Seal the joint between a spray tank and the pump housing that hangs under it.

Measured from the common axis, the tank's outlet ends in a flat face 39 mm across with a 22 mm bore. The housing's flat top is 40 mm across. A strainer hangs in the housing by a rim 29.8 mm across, flush with that top in a 30 mm recess, and your seal must also keep the rim down. A hand-tightened nut with an M42 x 2 thread surrounds the joint and draws both faces together.

The liquid is water-based spray and wash water, at up to 1 bar and -10 to 40 degrees C. The joint is opened for cleaning, so the seal must bear reuse. Quantity: 1,000 a year.

Both faces are flat, so a flat ring is enough, and it can be die cut from sheet with no mould of its own. EPDM suits water-based spray and stays soft in the cold.

The ring is 2 mm thick and is drawn down to about 1.7 mm. At 15 % squeeze, a rubber with a modulus near 4 MPa presses with about 0.6 MPa, well over the liquid's 0.1. The 25 mm bore starts 1.5 mm back from the outlet's edge all round: rubber keeps its volume, so the 6.5 mm between the faces spreads by 1.1 mm, about 0.6 to each side, and keeps out of the flow. A 23 mm bore, only 0.5 mm back, would creep some 0.2 mm into it. The ring bears on the strainer's rim, and outside the 30 mm recess a band 4 mm wide seals housing to tank. The outside is 38 mm, because the crests of the nut's thread stand at 39.8 mm: the ring passes them with 0.9 mm to spare all round. At 41.6 mm, they would catch its edge by 0.9 mm all round and chew it each time the joint is closed.

The part in build123d (millimetres):

```python
"""Outlet gasket."""

from build123d import *

OUTLET_BORE = 22
GASKET_T = 2
PUMP_THREAD_D = 42


def outline(points, radius=0):
    """A sketch through points; a third number rounds that corner, radius rounds the others."""
    with BuildSketch() as sketch:
        turn = sum(a[0] * b[1] - b[0] * a[1] for a, b in zip(points, [*points[1:], points[0]]))
        Polygon(*[p[:2] for p in points[::1 if turn > 0 else -1]], align=None)
        for p in points:
            if r := p[2] if len(p) > 2 else radius:
                fillet(sketch.vertices().sort_by_distance((*p[:2], 0))[0], r)
    return sketch.sketch


def turn(points, mode=Mode.ADD):
    """Revolves (diameter, z) points about Z."""
    revolve(Plane.XZ * outline([(p[0] / 2, *p[1:]) for p in points]), Axis.Z, mode=mode)


bore = OUTLET_BORE + 3  # the squeezed rubber keeps out of the flow
outside = PUMP_THREAD_D - 4  # passes the crests of the nut's thread
length = GASKET_T

with BuildPart() as part:
    turn([(bore, 0), (outside, 0), (outside, length), (bore, length)])

result = part.part
```
